- Leads an air hose and a signal cable, 8 mm each, from a robot's wrist down into a drum that turns with the hand.
- It is screwed to a vertical face on the wrist by two M6, 44 mm apart. Datum: midway between them.
- That face is 88 mm from the hand's axis. A round spacer, 160 mm in diameter, turns behind the guide.
- In the drum, the coil of lines begins with its inner side at radius 100.
- The drum's rim is 63 mm below the datum and its floor 158 mm below.
- The two lines run side by side down the front and must be tied near the drum's floor.
- Pull from the lines: up to 50 N in any direction.
- 200 a year.

There are only 12 mm between the mounting face at radius 88 and the inner side of the coil at 100. The lines take 8 of that, so the guide has to be a flat strip: 4 mm S235, which fills the rest. The turning spacer passes 8 mm behind it.

The outline is a T. The head, 64 × 22 mm, takes the two screws, and the stem is 36 mm wide. It ends 138 mm below the screws, 20 above the drum's floor. Its lower corners are rounded by 12 mm, so that they don't chafe the hose.

Two pairs of 5 mm holes, 85 and 115 mm down, take cable ties. Each pair is 22 mm apart and straddles the 16 mm of lines.

A 50 N pull at the lower tie bends the stem with 5.2 N m just under the head, or 54 MPa. Laser cutting makes it in one step, without a bend.

The part in OpenSCAD (millimetres):

```openscad
// Hose guide.

$fn = 96;

eps = 0.01;

CLEAR_6 = 6.6;

HOSE_GUIDE_SCREW = 22;
HOSE_GUIDE_T = 4;
HOSE_GUIDE_L = 138;
HOSE_GUIDE_W = 36;
HOSE_GUIDE_HEAD = [64, 22];

high = HOSE_GUIDE_HEAD[1] / 2;

module rounded(size, r) {
    offset(r = r) offset(delta = -r) square(size, center = true);
}

module outline() {
    // The outer offset fillets the corners between stem and head.
    offset(r = -5) offset(delta = 5) {
        rounded(HOSE_GUIDE_HEAD, 5);
        translate([0, (high - HOSE_GUIDE_L) / 2])
            rounded([HOSE_GUIDE_W, HOSE_GUIDE_L + high], 12);
    }
}

module drill(d) {
    translate([0, 0, -eps]) cylinder(d = d, h = HOSE_GUIDE_T + 2 * eps);
}

difference() {
    linear_extrude(HOSE_GUIDE_T) outline();

    // screw holes
    for (x = [-HOSE_GUIDE_SCREW, HOSE_GUIDE_SCREW])
        translate([x, 0, 0]) drill(CLEAR_6);

    // tie holes
    for (x = [-11, 11], y = [-85, -115])
        translate([x, y, 0]) drill(5);
}
```
